Power, brake and thermistor wires of a servo motor meet the site cable in this box, which passes the cable's earth on to the motor and is sealed to IP64. From the centre of its underside, M4 screws fix it at 22 mm either side, 17 mm forward, and at 14.5 mm either side, 16 mm back, on a 1.5 mm foam gasket that wants a third of squeeze; leads enter 12.5 mm back through a grommet for a 14 mm hole in a 1.5 mm panel. Inside go a seven-pole terminal strip, held by M2.5 screws 33.5 mm either side and 7.5 mm forward, with solder tags hanging 5 mm below its seat, and an M4 earth screw, while an M20 x 1.5 gland faces the rear and an 87 x 55 mm lid, on a 1 mm rubber gasket and four bare feet 0.8 mm high, closes the top with M4 screws at 36.5 and 21.5 mm from the centre lines; 3,000 a year.

Posts, corner bosses and pads rise from one floor here, so I die-cast the box in A380 and machine only its threads, clearance holes, rim and gland face.

It is 26 mm high on a foot of about 88 x 55 mm. Posts 13 mm high hold the strip, which leaves its tags 5.5 mm above the 2.5 mm floor. The floor is thinned to 1.5 mm round the grommet.

Four feet under the fixing screws stand 1 mm proud. They stop the 1.5 mm foam at 33 % squeeze, and being left bare they carry the earth to the motor. The rim is bare too, for the lid.

The walls are 3.4 mm thick at the floor, too thin for a good M20 thread. A raised pad brings the rear wall to about 4.3 mm after facing, nearly three threads. The same casting has five more pads for other cable entries. With this strip in place only the second one at the rear can take an M20 gland: the strip stands about 3 mm behind the front wall, and its posts stand in the way of the two at the sides. A cable from that second one would run into the motor's signal plug, about 20 mm behind the gland, so on this motor only the entry drawn here serves.

CAD program (CadQuery, mm):

```python
"""Terminal box."""

import math
import cadquery as cq

DRAFT = 1.5
LONG_DRAFT = 1
CAST_R = 1
STANDOFF_H = 1
STANDOFF_D = 6.5
PITCH = {2.5: 0.45, 3: 0.5, 4: 0.7, 6: 1}
CLEARANCE = {2.5: 2.9, 3: 3.4, 4: 4.5}
TAP_DRILL = {2.5: 2.05, 3: 2.5, 4: 3.3, 6: 5}
SCREW = 4  # M4 holds the box, its lid and the earth wire
SMALL_SCREW = 2.5
FRAME = 112
LEAD_WAY_D, LEAD_WAY_Y = 19, 165.5
BOX_Y, BOX_H = 153, 26
FOOT, FOOT_T, FOOT_R = (88, 56), 2.5, 2
BOX, BOX_R = (83, 52), 3
BOX_WALL = 3.4  # at the floor
ENTRY_W, ENTRY_X = 25, 18.7
HOUSING_SCREW = (22, 136)
SADDLE_SCREW = (14.5, 169)
GROMMET_HOLE = 14
GROMMET_D = 18
GROMMET_PANEL = 1.5
GLAND_D = 20
GLAND_Z = 13.7
GLAND_SEAT = 0.8
POST_AT, POST_H, POST_D, POST_THREAD = (33.5, -7.5), 13, 6.5, 7
EARTH_AT, EARTH_H, EARTH_D, EARTH_THREAD = (28.5, 6), 12, 9, 8.5
LID_SCREW = (36.5, 21.5)
LID_BOSS_D, LID_THREAD = 12, 10.5  # the lid's gasket passes inside the lid's screws
BOSS_CORE_D, BOSS_CORE_L = 5.5, 11


def lean(height, angle=DRAFT):
    return height * math.tan(math.radians(angle))


HOUSING_SCREWS, SADDLE_SCREWS = ([(i * x, y - BOX_Y) for i in (-1, 1)] for x, y in (HOUSING_SCREW, SADDLE_SCREW))
BASE_SCREWS = HOUSING_SCREWS + SADDLE_SCREWS
LID_SCREWS = [(i * LID_SCREW[0], k * LID_SCREW[1]) for i in (-1, 1) for k in (-1, 1)]
LEAD_WAY = (0, LEAD_WAY_Y - BOX_Y)
STRIP_SCREWS = [(i * POST_AT[0], POST_AT[1]) for i in (-1, 1)]


def block(size, radius, height, angle, origin=(0, 0, 0)):
    """A block with rounded corners that narrows upwards; its size is that of the bottom."""
    profile = cq.Sketch().rect(*size).vertices().fillet(radius)
    return cq.Workplane("XY", origin=origin).placeSketch(profile).extrude(height, taper=angle)


def copies(solid, points, z=0):
    return cq.Workplane("XY", origin=(0, 0, z)).pushPoints(points).eachpoint(lambda loc: solid.moved(loc), True)


def boss(d, floor, top, angle, radius):
    """Cast with draft, and blended into the floor that it stands on."""
    root = d / 2 + lean(top - floor, angle)
    t = lean(radius, (90 - angle) / 2)  # from the corner to the ends of the blend
    a = math.radians(angle)
    return (
        cq.Workplane("XZ")
        .moveTo(0, floor - 0.5)
        .lineTo(root + radius, floor - 0.5)
        .lineTo(root + radius, floor)
        .lineTo(root + t, floor)
        .tangentArcPoint((root - t * math.sin(a), floor + t * math.cos(a)), relative=False)
        .lineTo(d / 2, top)
        .lineTo(0, top)
        .close()
        .revolve(360, (0, 0), (0, 1))
    )


def blind_thread(d, length):
    """A tapped hole from z = 0 down, drilled two pitches further with a 140 degree point."""
    drill, depth = TAP_DRILL[d] / 2, length + 2 * PITCH[d]
    points = [(0, 1), (d / 2, 1), (d / 2, -length), (drill, -length), (drill, -depth), (0, -depth - lean(drill, 20))]
    return cq.Workplane("XZ").polyline(points).close().revolve(360, (0, 0), (0, 1)).val()


def box_room(grow):
    """The inside of the box, less the four corner bosses."""
    boss_r = LID_BOSS_D / 2 - grow
    x, y = LID_SCREW
    return (
        cq.Sketch()
        .rect(BOX[0] - 2 * BOX_WALL + 2 * grow, BOX[1] - 2 * BOX_WALL + 2 * grow)
        .push([(i * (x + boss_r), k * (y + boss_r)) for i in (-1, 1) for k in (-1, 1)])
        .rect(4 * boss_r, 4 * boss_r, mode="s")
        .reset()
        .vertices(cq.selectors.BoxSelector((-x + 0.1, -y + 0.1, -1), (x - 0.1, y - 0.1, 1)))
        .fillet(boss_r)
        .reset()
        .vertices(">X or <X or >Y or <Y")
        .fillet(CAST_R + grow)
        .reset()
    )


# walls with six pads for cable entries, on a foot
box = block(BOX, BOX_R, BOX_H, LONG_DRAFT).union(block((FOOT[0], ENTRY_W), CAST_R, BOX_H, LONG_DRAFT))
for x in (-ENTRY_X, ENTRY_X):
    box = box.union(block((ENTRY_W, FOOT[1]), CAST_R, BOX_H, LONG_DRAFT, (x, 0, 0)))
box = box.union(block(FOOT, FOOT_R, FOOT_T, LONG_DRAFT))

room = (
    cq.Workplane("XY", origin=(0, 0, FOOT_T))
    .placeSketch(box_room(0), box_room(lean(BOX_H)).moved(cq.Location(cq.Vector(0, 0, BOX_H))))
    .loft(ruled=True)
    .faces("<Z")
    .edges()
    .fillet(0.8)
)
box = box.cut(room)

# posts for the terminal strip and the earth screw, and feet round the box's own screws
post_l = POST_H - FOOT_T / 2
post_lean = lean(post_l, 2)
for x, y in STRIP_SCREWS:
    box = box.union(
        block(
            (1.5 * POST_D + 2 * post_lean, POST_D + 2 * post_lean),
            POST_D / 3 + post_lean,
            post_l,
            2,
            (x + math.copysign(POST_D / 4, x), y, FOOT_T / 2),
        )
    )
box = box.union(boss(EARTH_D, FOOT_T, EARTH_H, 3, CAST_R).translate((*EARTH_AT, 0)))
standoff = cq.Solid.makeCone(STANDOFF_D / 2 - lean(STANDOFF_H, 5), STANDOFF_D / 2, STANDOFF_H)
box = box.union(copies(standoff, BASE_SCREWS, -STANDOFF_H))

# the corner bosses are cored from below and tapped from above
core = cq.Solid.makeCone(BOSS_CORE_D / 2, BOSS_CORE_D / 2 - lean(BOSS_CORE_L, 3), BOSS_CORE_L)
box = box.cut(copies(core, LID_SCREWS))
box = box.cut(copies(blind_thread(SCREW, LID_THREAD), LID_SCREWS, BOX_H))

# the floor is thinned round the grommet's hole
grommet_hole = cq.Solid.makeCone(GROMMET_HOLE / 2, GROMMET_HOLE / 2 + lean(FOOT_T, 3), FOOT_T)
grommet_seat = cq.Solid.makeCone(GROMMET_D / 2, LEAD_WAY_D / 2, FOOT_T - GROMMET_PANEL)
box = box.cut(copies(grommet_hole, [LEAD_WAY])).cut(copies(grommet_seat, [LEAD_WAY], GROMMET_PANEL))

box = box.cut(copies(blind_thread(SMALL_SCREW, POST_THREAD), STRIP_SCREWS, POST_H))
box = box.cut(copies(blind_thread(SCREW, EARTH_THREAD), [EARTH_AT], EARTH_H))
screw_hole = cq.Solid.makeCylinder(CLEARANCE[SCREW] / 2, FOOT_T + STANDOFF_H)
box = box.cut(copies(screw_hole, BASE_SCREWS, -STANDOFF_H))

# the rear wall is faced and tapped for the gland
entry = cq.Plane(origin=(-ENTRY_X, FOOT[1] / 2 - GLAND_SEAT, GLAND_Z), xDir=(-1, 0, 0), normal=(0, 1, 0))
box = box.cut(cq.Workplane(entry).rect(2 * FRAME, FRAME).extrude(2))
box = box.cut(cq.Workplane(entry).circle(GLAND_D / 2).extrude(-2 * BOX_WALL))

result = box
```
